This pinion is the driving half of a compound gear in a steering servo. It runs on a fixed 1.98 mm pin between two thrust faces 5.6 mm apart; heights count from the lower one. Its own wheel is a separate piece with a 2 mm thick web between heights 0 and 2, 9.8 mm across, and must be joined to the pinion for good. The pinion drives a 35-tooth wheel of module 0.4 and 20°, shifted by -0.4, on an axis 9 mm away, whose face lies between 3.45 and 5.45 mm. The step is 3.5:1. It carries up to 0.13 N m, at a stall, and turns at about 1,600 rpm without load, in grease and in both directions. Yearly need: 1,500.

Made in one with its wheel, the pinion couldn't be hobbed, because the hob would run into the wheel. So it is a separate turned and hobbed piece of 16MnCr5, case-hardened on the working teeth.

The step calls for 10 teeth. A shift of +0.4 leaves their roots with next to no undercut and matches the wheel's shift. At 2 mm pitch radius the load is 65 N, or 65 / (2 × 0.4) = 81 MPa before the tooth-form factor.

The teeth run the whole length but are turned down to 4.4 mm over the lowest 2 mm. This stub is pressed into a toothed hole in the web, so flanks carry the torque, and the full 5.12 mm teeth form a shoulder against the web.

The 2 mm bore is opened to 2.05 mm for the first 2 mm, because the web grips all 2 mm of the stub and the press closes the bore there. Opened for only 1 mm, it would close between 1 and 2 mm too, where it would have only 0.02 mm of play on the pin and might bind. The opened bore leaves 3.45 mm to run on the pin. A length of 5.45 mm leaves 0.15 mm of end play.

The model, in build123d:

```python
"""Second pinion."""

import math
from typing import NamedTuple
from build123d import *

EDGE = 0.15


class Teeth(NamedTuple):
    module: float
    count: int
    shift: float
    thinned: float  # half the mesh's backlash
    angle: float = 20

    @property
    def tip_d(self):
        return self.module * (self.count + 2 + 2 * self.shift)

    @property
    def root_d(self):
        return self.module * (self.count - 2.5 + 2 * self.shift)


SHIFT = 0.4
MESHES = [(0.3, 10, 50, 0.03), (0.3, 12, 48, 0.03), (0.4, 10, 35, 0.024), (0.5, 10, 33, 0.02)]  # module, teeth, teeth, backlash
STAGES = [(Teeth(m, small, SHIFT, backlash / 2), Teeth(m, large, -SHIFT, backlash / 2)) for m, small, large, backlash in MESHES]
(MOTOR_PINION, FIRST_WHEEL), (FIRST_PINION, SECOND_WHEEL), (SECOND_PINION, THIRD_WHEEL), (THIRD_PINION, OUTPUT_WHEEL) = STAGES
UPPER_ROOM_Z = 33.1
PIN_HOLE = 2
END_PLAY = 0.15
INSERT_L = 1.7
INSERT_PROUD = 0.2
SHIM_T = 0.1
SECOND_PIN_Z = 25.5
COVER_SEAT_Z = UPPER_ROOM_Z - INSERT_PROUD + INSERT_L
STUB_RELIEF_D, STUB_RELIEF_L = 2.05, 2  # the bore is opened along the whole stub, where the wheel's grip closes it
GEARS_TOP_Z = COVER_SEAT_Z - INSERT_L - END_PLAY - SHIM_T
SECOND_STUB_D = 4.4
SECOND_PINION_Z = SECOND_PIN_Z + INSERT_L
BELL_WEB = 2
SECOND_L = GEARS_TOP_Z - SECOND_PINION_Z


def polar(radius, angle):
    return radius * math.cos(angle), radius * math.sin(angle)


def flank(teeth, d, thinned):
    """Half the angle that an involute tooth takes up at diameter d."""
    pressure = math.radians(teeth.angle)
    pitch_d = teeth.module * teeth.count
    there = math.acos(min(1, pitch_d * math.cos(pressure) / d))
    thick = teeth.module * (math.pi / 2 + 2 * teeth.shift * math.tan(pressure)) - thinned
    return thick / pitch_d + math.tan(pressure) - pressure - math.tan(there) + there


def teeth_outline(teeth, tip_d=None, root_d=None, thinner=0):
    """Spur teeth with rounded roots, the first on +x."""
    tip_d, root_d, pitch = tip_d or teeth.tip_d, root_d or teeth.root_d, 2 * math.pi / teeth.count
    foot_d = root_d + 0.4 * teeth.module
    start_d = max(foot_d, teeth.module * teeth.count * math.cos(math.radians(teeth.angle)))
    rise = [(d / 2, flank(teeth, d, teeth.thinned + thinner)) for d in (start_d, (start_d + tip_d) / 2, tip_d)]
    with BuildLine() as tooth:
        for side in (-1, 1):
            ThreePointArc(*[polar(r, side * half) for r, half in rise])
            if start_d > foot_d:
                Line(*[polar(d / 2, side * rise[0][1]) for d in (foot_d, start_d)])
        ThreePointArc(*[polar(tip_d / 2, side * rise[-1][1]) for side in (-1, 0, 1)])
        ThreePointArc(polar(foot_d / 2, rise[0][1]), polar(root_d / 2, pitch / 2), polar(foot_d / 2, pitch - rise[0][1]))
    with BuildSketch() as outline:
        make_face([edge.rotate(Axis.Z, 360 * k / teeth.count) for k in range(teeth.count) for edge in tooth.edges()])
    return outline.sketch


def turned(points):
    """A half section (radius, z) for a revolve about z."""
    with BuildSketch(Plane.XZ) as section:
        Polygon(*points, align=None)
    return section.sketch


def pinion_blank(teeth, length, stub_d, stub_l):
    """Half section (radius, z) of a pinion, its stub at z = 0."""
    stub, tip = stub_d / 2, teeth.tip_d / 2
    return [(0, 0), (stub - EDGE, 0), (stub, EDGE), (stub, stub_l), (tip, stub_l), (tip, length - EDGE), (tip - EDGE, length), (0, length)]


teeth = SECOND_PINION
length = SECOND_L
stub_d = SECOND_STUB_D
stub_l = BELL_WEB

with BuildPart() as pinion:
    revolve(turned(pinion_blank(teeth, length, stub_d, stub_l)), Axis.Z)
    extrude(teeth_outline(teeth, teeth.tip_d + teeth.thinned), length, mode=Mode.INTERSECT)
    Hole(PIN_HOLE / 2)
    Hole(STUB_RELIEF_D / 2, STUB_RELIEF_L)

result = pinion.part
```
